A toothed belt drives the gear unit that bends a robot's wrist. This is the driven pulley on the unit's input. Distances run outward from the input's end face.

- Input end: 42 mm outside diameter, standing 5.8 mm clear of the unit, with a 29 mm bore and six M3 threads on a 35.5 mm circle.
- Belt: HTD, 5 mm pitch, 8 mm wide, centred at 5.5 mm. The motor's pulley has 25 teeth and a flange on both sides.
- The belt stage must reduce 1.2 to 1.
- Peak torque 4.6 N m, speed up to 4,000 rpm, with frequent reversals.
- A fixed cover lies at 15 mm; there is room for 58 mm diameter.
- Dry, with some belt dust. 500 a year.

The ratio asks for 30 teeth, which makes the toothed rim 46.6 mm across. Belt pull is about 4.6 / 0.0239 ≈ 190 N, light work for 6061-T6, and aluminium keeps the inertia down for the reversals. 

A recess of 42 mm, 2.5 mm deep, slips over the input's end and centres the pulley. The metal round this recess also forms the single flange, 52.6 mm across. The motor's pulley guides the belt on both sides, so the outer side stays open and the belt slips on from there. The teeth run from 1 to 10.5 mm and cover the belt with 0.5 mm to the flange and 1 mm outside.

Six 3.4 mm holes take the screws; low heads stay clear of the cover. The blank is turned, and the grooves, 2.16 mm deep with rounded tips, are milled before tumbling.

The model, in build123d:

```python
"""J5 pulley."""

import math
from typing import NamedTuple
from build123d import *

WAYS = {"+X": (1, 0, 0), "-X": (-1, 0, 0), "+Y": (0, 1, 0), "-Y": (0, -1, 0), "+Z": (0, 0, 1), "-Z": (0, 0, -1)}
FLIP = Rot(180, 0, 0)


def on(way, x=0, y=0, z=0, turn=0):
    """A place whose z looks that way, turned about it."""
    return Plane((x, y, z), (0, 1, 0) if "X" in way else (1, 0, 0), WAYS[way]).location * Rot(0, 0, turn)


def polar(radius, angle):
    return radius * math.cos(math.radians(angle)), radius * math.sin(math.radians(angle))


def ring(circle, count, start=0):
    return tuple(polar(circle / 2, start + 360 * k / count) for k in range(count))


class Screws(NamedTuple):
    """A set of screws. The seat lies where the threads begin, and looks toward the heads."""
    name: str
    seat: Location
    points: tuple
    d: int
    length: int
    grip: float
    sink: float = 0  # depth of the counterbores
    through: float = 0  # thickness of the tapped wall, where the holes pass through it
    standard: str = "ISO4762"


class StrainWave(NamedTuple):
    rim: int
    flange: int
    circle: int
    screw: int
    body: int
    depth: float
    face: int
    output: int
    output_circle: int
    bore: int
    shaft: int
    end: float  # of the input, below the seat
    hub: int
    hub_circle: float
    hub_screw: int


class Belt(NamedTuple):
    teeth: int
    width: int
    driver: int
    driven: int
    centres: float


CLEAR = {3: 3.4, 4: 4.5, 5: 5.5, 6: 6.6, 8: 9, 10: 11, 12: 13.5}
LEAD_IN = 0.5
DRAFT = 1.5
SHOULDER_X, SHOULDER_Z = 225, 435
UPPER_ARM = 660
ELBOW_OFFSET = 105
FOREARM = 960
ELBOW_Z = SHOULDER_Z + UPPER_ARM
WRIST_X, WRIST_Z = SHOULDER_X + FOREARM, ELBOW_Z + ELBOW_OFFSET
STRAIN_25 = StrainWave(115, 9, 102, 4, 90, 27.5, 21, 76, 57, 29, 35, 33.5, 42, 35.5, 3)
J5_BELT = Belt(85, 8, 25, 30, 143.7)
BELT_PITCH = 5
BELT_LAND = 0.57
GROOVE_DEEP, GROOVE_ROOT, GROOVE_TIP, GROOVE_FLARE = 2.16, 1.6, 0.48, 7  # HTD 5M pulley: depth, root and tip radius, degrees a flank
PULLEY_EDGE = 0.3
J5_SEAT = 92
WRIST = Pos(WRIST_X, 0, WRIST_Z)
J5_UNIT = WRIST * on("-Y", 0, J5_SEAT + STRAIN_25.flange, 0)
J5_PULLEY = J5_UNIT * Pos(0, 0, -STRAIN_25.end) * FLIP
J5_PULLEY_SCREWS = Screws("J5 pulley screw", J5_PULLEY, ring(STRAIN_25.hub_circle, 6), 3, 16, 10.5, standard="ISO7380")


def broken(profile, size=LEAD_IN, where=lambda r, z: r):
    """A turned profile, listed anticlockwise, with its square outer corners chamfered."""
    out = []
    for before, corner, after in zip(profile[-1:] + profile[:-1], profile, profile[1:] + profile[:1]):
        a, b = Vector(corner) - Vector(before), Vector(after) - Vector(corner)
        if size and where(*corner) and a.normalized().cross(b.normalized()).Z > 0.999 and min(a.length, b.length) > 2.4 * size:
            out += [tuple(Vector(corner) + way.normalized() * size)[:2] for way in (-a, b)]
        else:
            out.append(corner)
    return out


def turned(profile, size=LEAD_IN):
    """The round body of a profile of (radius, height) points."""
    with BuildPart() as body:
        with BuildSketch(Plane.XZ):
            Polygon(*broken(list(profile), size), align=None)
        revolve(axis=Axis.Z)
    return body.part


def raised(sketch, place, height, draft=DRAFT):
    """A sketch that rises from a place, with draft."""
    faces = [face if face.normal_at().Z > 0 else -face for face in sketch.faces()]
    return Compound([Solid.extrude_taper(face, Vector(0, 0, height), draft) if draft else Solid.extrude(face, Vector(0, 0, height)) for face in faces]).moved(place)


def stepped(outside, inside):
    """A profile from the outer and the inner steps, each listed from below as start, radius, end, radius, end ..."""
    walls = [[(r, z) for k, r in enumerate(steps[1::2]) for z in steps[2 * k:2 * k + 3:2]] for steps in (outside, inside)]
    return walls[0] + walls[1][::-1]


def pulley_radius(teeth):
    return round(teeth * BELT_PITCH / math.tau - BELT_LAND, 2)


def pulley_profile(belt, unit, screws):
    r = pulley_radius(belt.driven)
    return stepped((-2.5, r + 3, 1, r, screws.grip), (-2.5, unit.hub / 2, 0, unit.bore / 2, screws.grip))


def groove_side(teeth):
    """One side of a groove that opens along x: its bottom, and the ends of its root arc, its flank and its tip arc."""
    rim = pulley_radius(teeth)
    along, across = Vector(polar(1, GROOVE_FLARE)), Vector(polar(1, GROOVE_FLARE + 90))
    foot = Vector(rim - GROOVE_DEEP + GROOVE_ROOT, 0) + across * GROOVE_ROOT
    aside = foot.dot(across) + GROOVE_TIP
    tip_centre = across * aside + along * math.sqrt((rim - GROOVE_TIP) ** 2 - aside ** 2)
    return [(rim - GROOVE_DEEP, 0), *((point.X, point.Y) for point in (foot, tip_centre - across * GROOVE_TIP, tip_centre.normalized() * rim))]


def belt_grooves(teeth):
    bottom, foot, shoulder, mouth = groove_side(teeth)
    outside = pulley_radius(teeth) + 1
    with BuildSketch() as groove:
        with BuildLine():
            Line(foot, shoulder)
            RadiusArc(shoulder, mouth, -GROOVE_TIP)
            Polyline(mouth, (outside, mouth[1]), (outside, 0))
            mirror(about=Plane.XZ)
            ThreePointArc(foot, bottom, (foot[0], -foot[1]))
        make_face()
    with BuildSketch() as grooves:
        with PolarLocations(0, teeth):
            add(groove.sketch)
    return grooves.sketch


belt = J5_BELT
unit = STRAIN_25
screws = J5_PULLEY_SCREWS

with BuildPart() as pulley:
    add(turned(pulley_profile(belt, unit, screws), PULLEY_EDGE))
    add(raised(belt_grooves(belt.driven), Pos(0, 0, 1), screws.grip, 0), mode=Mode.SUBTRACT)
    with Locations(*screws.points):
        Hole(CLEAR[screws.d] / 2)

result = pulley.part
```
